Four posts hold the battery plate of a racing quadcopter above its main plate, so 8,000 are needed a year. Each stands between the two plates, whose facing surfaces are 20 mm apart. An M3 x 8 screw comes up through the 4 mm lower plate and an M3 x 6 screw down through the 2 mm upper one, both through 3.2 mm holes on the post's axis. A pair of thin signal wires passes 3 mm from that axis. At full thrust the four posts share 16 N of compression, and in a crash they take knocks from the side.

Both screws reach 4 mm into the post: 8 - 4 at the bottom and 6 - 2 at the top. I tap each end M3 for 6 mm and drill to 8 mm, so the screws never bottom, and 4 mm of solid metal remains in the middle.

The wires limit the diameter. A 5 mm post leaves them 0.5 mm and still has 1 mm of wall outside the thread. Compression hardly matters: 4 N on 12.6 mm² is 0.3 MPa. The threads and side knocks call for metal, and aluminium 6061-T6 keeps it light. The post is a plain round bar, turned to 20 mm with square ends and 0.2 mm edge breaks, and tapped at both ends. It is the same either way up, so it can't be fitted wrongly.

The model, in FreeCAD:

```python
"""Body post."""

import FreeCAD as App
import Part
from FreeCAD import Vector

M3 = 3
M3_DRILL = 2.5
EDGE_BREAK = 0.2
POST_D = 5
POST_H = 20
POST_THREAD, POST_DRILLED = 6, 8
length = POST_H

rod = Part.makeCylinder(POST_D / 2, length)
rod = rod.makeChamfer(EDGE_BREAK, [e for e in rod.Edges if isinstance(e.Curve, Part.Circle)])
for end, inward in (
    (Vector(0, 0, length), Vector(0, 0, -1)),
    (Vector(0, 0, 0), Vector(0, 0, 1)),
):
    rod = rod.cut(Part.makeCylinder(M3 / 2, POST_THREAD, end, inward))
    rod = rod.cut(Part.makeCylinder(M3_DRILL / 2, POST_DRILLED, end, inward))

result = rod
Part.show(result)
```
